Two of these pawls couple a starter's reel to the engine. They swing out of the reel's hub into windows of a cup and push it round.

- Pivot: a round socket of 10.4 mm in the hub, 19 mm from the reel's axis.
- Height: 3.8 mm between the socket's floor and a plate above.
- Turn: the reel drives clockwise, seen from the plate's side.
- Plate: moves the pawl by a track 4.2 mm wide and 2.1 mm deep. With the pawl in, the track's centre passes 11 mm ahead of the pivot and 4.5 mm nearer the axis.
- Swing: 32°, ended by a flat stop behind the pawl that reaches 11.5 mm from the pivot.
- Cup: 61 mm bore. Drawn in, the pawl clears it by at least 1.5 mm; swung out, it reaches at least 3 mm into the window.
- Load: 15 Nm about the reel's axis, on one pawl at worst, with knocks. The overrunning cup must push the pawl back in.
- 400,000 a year.

Knocks against a steel cup want a hard skin on a tough core, so the pawl is 16MnCr5, case hardened, tumbled and zinc plated. At 400,000 a year it is stamped in a progressive die, from 3.42 mm sheet that leaves 0.4 mm under the plate.

The peg for the track is half sheared from the same sheet, with a pit below it, and saves a pin. It is 3.6 mm wide and 2 mm high, under 0.6 of the thickness, so it stays firmly attached.

The drive goes into the 10 mm round root. The nose is raked, so that the cup's force passes 2.5 mm outside the root's centre: 15,000/21.5 = 700 N. That holds the pawl out, yet loads the stop with only about a quarter of the force.

The tip, rounded to 1.8 mm, clears the cup by 2.3 mm when in and enters it by 4.8 mm when out. The sloping back lets the cup push it home.

The model, in CadQuery:

```python
"""Pawl."""

import cadquery as cq

PAWL_SHEET = 3.42
PAWL_ROOT_D = 10
PAWL_BACK = 0.5
PAWL_CORNER = 1.8
PAWL_OUTLINE = [(0, -0.7), (-7.5, -6), (-9.5, -10), (-9.5, -18.7), (-1.2, -23.5), (PAWL_BACK, -12), (PAWL_BACK, 0)]
PAWL_PEG_AT, PAWL_PEG_D, PAWL_PEG_H = (-4.5, -11), 3.6, 2

root = cq.Workplane("XY").circle(PAWL_ROOT_D / 2).extrude(PAWL_SHEET)
pawl = (
    cq.Workplane("XY")
    .polyline(PAWL_OUTLINE)
    .close()
    .extrude(PAWL_SHEET)
    .union(root)
    .edges("|Z")
    .filter(lambda e: e.Center().y < -1)
    .fillet(PAWL_CORNER)
)

# half sheared: a peg above, a pit below
peg = cq.Workplane("XY").center(*PAWL_PEG_AT).circle(PAWL_PEG_D / 2).extrude(PAWL_SHEET + PAWL_PEG_H)
pit = cq.Workplane("XY").center(*PAWL_PEG_AT).circle(PAWL_PEG_D / 2).extrude(PAWL_PEG_H)

result = pawl.union(peg).cut(pit)
```
